This cushion lies between the wearer's upper back and the frame of a load-carrying back exoskeleton.

- Datum: x from the spine's middle, z up from the product's base plane.
- Seat: a flat cloth panel, 156 to 160 mm wide, z = 329 to 528, its top corners cut back.
- Held by two hook tapes, each 38 mm wide and 60 mm high, centred at x = ±32, z = 412.
- Six screw heads, 8 mm across, stand 2 mm proud of the tapes' faces at (±48, 370), (±42, 452) and (±51, 475).
- Load: up to 500 N in a 45 degree stoop with 30 kg in the hands.
- It must keep pressure off the backbone, let sweat dry, and come off by hand for washing.
- The product may stand only 100 mm off the back in all, so thickness counts.
- 2,000 a year.

EVA foam, hot-pressed under a mesh face, gives shape, softness and a washable skin in one pressing. Loop cloth on the back lets it pull off the hook tapes.

The pad is 150 mm wide and 170 mm high, inside the panel's edge all round. Spread evenly, 500 N is 500 / (150 × 170) = 0.02 MPa; the raised parts carry more.

Thickness is held to 13 mm: an 8 mm base with 5 mm ribs. Three ribs stand each side of a channel 36 mm wide, so the backbone isn't pressed there, and air moves between them. Above the ribs stands a crown in two halves, with one shallow flute in each. These are closed at both ends, so they carry no air away.

The channel runs on between the crown's halves and out at the top, 36 mm wide and 5 mm deep; that also lets air out there. A crown in one piece would lie across the backbone from z = 447 to 503, and a flute down its middle, 10 mm wide and 3 mm deep, would fall 26 mm short in width and 2 mm in depth.

Six pockets in the back, 15 mm across and 4 mm deep, leave 2 mm over the screw heads. Sides lean 4 degrees to leave the mould, and the edges are rounded by about 4 mm.

The model, in FreeCAD:

```python
"""Upper pad. Its x and y are the product's x and z; its back lies on z = 0, and its z points to the wearer."""

import math

import FreeCAD as App
import Part
from FreeCAD import Vector

SIDES = (-1, 1)
PANEL_POST, ROOT_POSTS = (48, 370), [(51, 475), (42, 452)]
PAD_BASE = 8
PAD_RIB = 5
UPPER_PAD = [(73, 339, 24), (75, 491, 12), (34, 509, 50)]
UPPER_RIBS = [[(18, 346, 4.5), (29, 346, 4.5), (29, 443, 4.5), (18, 432, 5)], [(34, 346, 4.5), (46, 347, 4.5), (46, 458, 4.5), (34, 447, 5)],
              [(51, 349, 5), (67, 357, 8), (69, 478, 4.5), (51, 462, 5)]]
# The crown stands in two halves, and the backbone's channel runs on between them
UPPER_CROWN, UPPER_FLUTES = [(18, 447, 4.5), (68, 487, 4.5), (32, 503, 30), (18, 503, 4.5)], [(36, 473, 494)]
FLUTE_W, FLUTE_DEPTH, PAD_DRAFT, PAD_EDGE_R, PAD_RIB_R = 10, 3, 4, 4, 3.6
FLUTE_DRAFT = 25
PAD_POCKET_D, PAD_POCKET_DEPTH = 15, 4  # over the panel's screws


def both_halves(half):
    return half + [(-x, *rest) for x, *rest in reversed(half)]


POSTS = [(side * x, z) for x, z in (PANEL_POST, *ROOT_POSTS) for side in SIDES]


def outline(corners, z, inset=0):
    """A convex polygon at height z whose corners (x, y, radius) are rounded, drawn in by the inset."""
    points = [Vector(x, y, z) for x, y, r in corners]
    arcs = []
    for i, corner in enumerate(points):
        r = corners[i][2]
        before = (points[i - 1] - corner).normalize()
        after = (points[(i + 1) % len(points)] - corner).normalize()
        half_angle = before.getAngle(after) / 2
        centre = corner + (before + after).normalize() * (r / math.sin(half_angle))
        reach = r / math.tan(half_angle)
        arcs.append(Part.Arc(*[centre + (p - centre).normalize() * (r - inset)
                               for p in (corner + before * reach, corner, corner + after * reach)]))
    edges = []
    for arc, following in zip(arcs, arcs[1:] + arcs[:1]):
        edges += [arc.toShape(), Part.LineSegment(arc.EndPoint, following.StartPoint).toShape()]
    return Part.Wire(edges)


def drafted(corners, z, depth, draft, edge_r):
    """The outline, drawn up from z with the draft of a mould, its top edge rounded."""
    top = z + depth
    prism = Part.makeLoft([outline(corners, z), outline(corners, top, depth * math.tan(math.radians(draft)))], True, True)
    return prism.makeFillet(edge_r, [e for e in prism.Edges if e.CenterOfMass.z > top - 0.01])


def slot(x, low, high, r, z):
    """A slot along y at height z, with the centres of its ends at low and high."""
    a, b = Vector(x + r, low, z), Vector(x + r, high, z)
    c, d = Vector(x - r, high, z), Vector(x - r, low, z)
    return Part.Wire([Part.LineSegment(a, b).toShape(),
                      Part.Arc(b, Vector(x, high + r, z), c).toShape(),
                      Part.LineSegment(c, d).toShape(),
                      Part.Arc(d, Vector(x, low - r, z), a).toShape()])


half = UPPER_PAD
ribs = UPPER_RIBS
crown = UPPER_CROWN
flutes = UPPER_FLUTES
pockets = POSTS

cushions = [[(side * x, z, r) for x, z, r in cushion] for cushion in (crown, *ribs) for side in SIDES]
pad = drafted(both_halves(half), 0, PAD_BASE, PAD_DRAFT, PAD_EDGE_R)
pad = pad.fuse([drafted(corners, PAD_BASE - PAD_EDGE_R, PAD_RIB + PAD_EDGE_R, PAD_DRAFT, PAD_RIB_R)
                for corners in cushions]).removeSplitter()

cutters = []
top = PAD_BASE + PAD_RIB
end_r = FLUTE_W / 2
floor_r = end_r - FLUTE_DEPTH * math.tan(math.radians(FLUTE_DRAFT))
for x, low, high in [(side * x, low, high) for x, low, high in flutes for side in SIDES]:
    cutters.append(Part.makeLoft([slot(x, low + end_r, high - end_r, floor_r, top - FLUTE_DEPTH),
                                  slot(x, low + end_r, high - end_r, end_r, top)], True, True))
for x, y in pockets:
    cutters.append(Part.makeCone(PAD_POCKET_D / 2, PAD_POCKET_D / 2 - 1, PAD_POCKET_DEPTH, Vector(x, y, 0)))

result = pad.cut(cutters).removeSplitter()
Part.show(result)
```
